Two lead-acid batteries, 11 kg together, stand side by side on a rover's cross rails. This part holds them on the left, seen from the front, and also anchors the clamp above them.

Datum: the left battery's outer face, the middle of its length, and the rails' top.
1. The rails run crosswise with 8 mm slots, 85 mm ahead and 80 mm behind.
2. A 12 mm peg must stand before and behind the battery, 97.5 mm from the middle and 13 mm up, pointing inward.
3. The clamp's upright M6 rod is 38 mm outboard, at the middle.
4. A small fuse holder with one M4 screw sits on the outboard side, 65 mm behind the middle and 62 mm up.
5. A cabinet begins 130 mm behind the middle.
6. Bumps may throw the batteries sideways with three times their weight, 325 N.

Five a year.

A wall beside the battery and a foot on the rails make an angle, and 75 × 75 × 5 mm in 6063-T6 is a stock size. It only needs sawing to 250 mm and drilling.

The foot points outboard. On each rail it takes two M6 screws, 19 and 57 mm out, and the clamp's rod stands midway between the two rows. The pegs' screws are countersunk from the outboard side. The fuse holder gets a tapped M4 hole in the upright leg.

From the middle the angle reaches 135 mm forward and 115 mm back. That covers both rails and both pegs, and stops 15 mm short of the cabinet.

If all 325 N pushed at the top edge, 70 mm above the foot, the leg's root would see 325 × 70 / (250 × 5² / 6) = 22 MPa, so 5 mm is ample.

CAD program (FreeCAD, mm):

```python
"""Left battery angle. x runs outboard from the battery's outer face, y forward, and z up from the rails' top; the middle of the battery's length lies at y = -190."""

import FreeCAD as App
import Part
from FreeCAD import Vector

CLEAR = {3: 3.4, 4: 4.5, 5: 5.5, 6: 6.6, 8: 9}  # clearance holes, by thread
SUNK_HEAD = {d: round(2.24 * d, 2) for d in CLEAR}  # ISO 10642
PROFILE = 30
LOWER_Z = 165
DECK_Z = LOWER_Z + PROFILE / 2
BATTERY_RAILS = (105, 270)
BATTERY_W = 76
BATTERY_L = 181
BATTERY_Y = 190
DIVIDER_T = 10
ANGLE, ANGLE_T, ANGLE_Y, ANGLE_L, ANGLE_SCREWS = 75, 5, 55, 250, (19, 57)
ANGLE_X = DIVIDER_T / 2 + BATTERY_W
ROD_X = ANGLE_X + sum(ANGLE_SCREWS) / 2
PEG_D = 12
PEG_Z = 13
PEG_PLAY = 1
PEG_SCREW = 6
CONTROL_FUSE_AT = (255, 242)


def angle_section(wide, high, wall):
    points = [(0, 0), (wide, 0), (wide, wall), (wall, wall), (wall, high), (0, high), (0, 0)]
    return Part.Face(Part.makePolygon([Vector(x, 0, z) for x, z in points]))


ANGLE_HOLES = [(x, y) for x in ANGLE_SCREWS for y in BATTERY_RAILS]
ROD_HOLE = (ROD_X - ANGLE_X, BATTERY_Y)
CONTROL_FUSE_HOLE = (-CONTROL_FUSE_AT[0], CONTROL_FUSE_AT[1] - DECK_Z)
PEGS_Y = [BATTERY_Y + s * ((BATTERY_L + PEG_D) / 2 + PEG_PLAY) for s in (-1, 1)]
side = -1

section = angle_section(ANGLE, ANGLE, ANGLE_T).translated(Vector(0, side * ANGLE_Y, 0))
angle = section.extrude(Vector(0, side * ANGLE_L, 0))

for x, y in ANGLE_HOLES + [ROD_HOLE]:
    angle = angle.cut(Part.makeCylinder(CLEAR[6] / 2, 2 * ANGLE_T, Vector(x, side * y, -ANGLE_T / 2)))

hole_r, head_r = CLEAR[PEG_SCREW] / 2, SUNK_HEAD[PEG_SCREW] / 2
for y in PEGS_Y:
    hole = Part.makeCylinder(hole_r, 2 * ANGLE_T, Vector(-ANGLE_T / 2, side * y, PEG_Z), Vector(1, 0, 0))
    # 90 degree countersink
    sink = Part.makeCone(head_r, hole_r, head_r - hole_r, Vector(ANGLE_T, side * y, PEG_Z), Vector(-1, 0, 0))
    angle = angle.cut(hole).cut(sink)

fuse_y, fuse_z = CONTROL_FUSE_HOLE
angle = angle.cut(
    Part.makeCylinder(4 / 2, 2 * ANGLE_T, Vector(-ANGLE_T / 2, fuse_y, fuse_z), Vector(1, 0, 0))
)  # M4, for the control fuse

result = angle
Part.show(result)
```
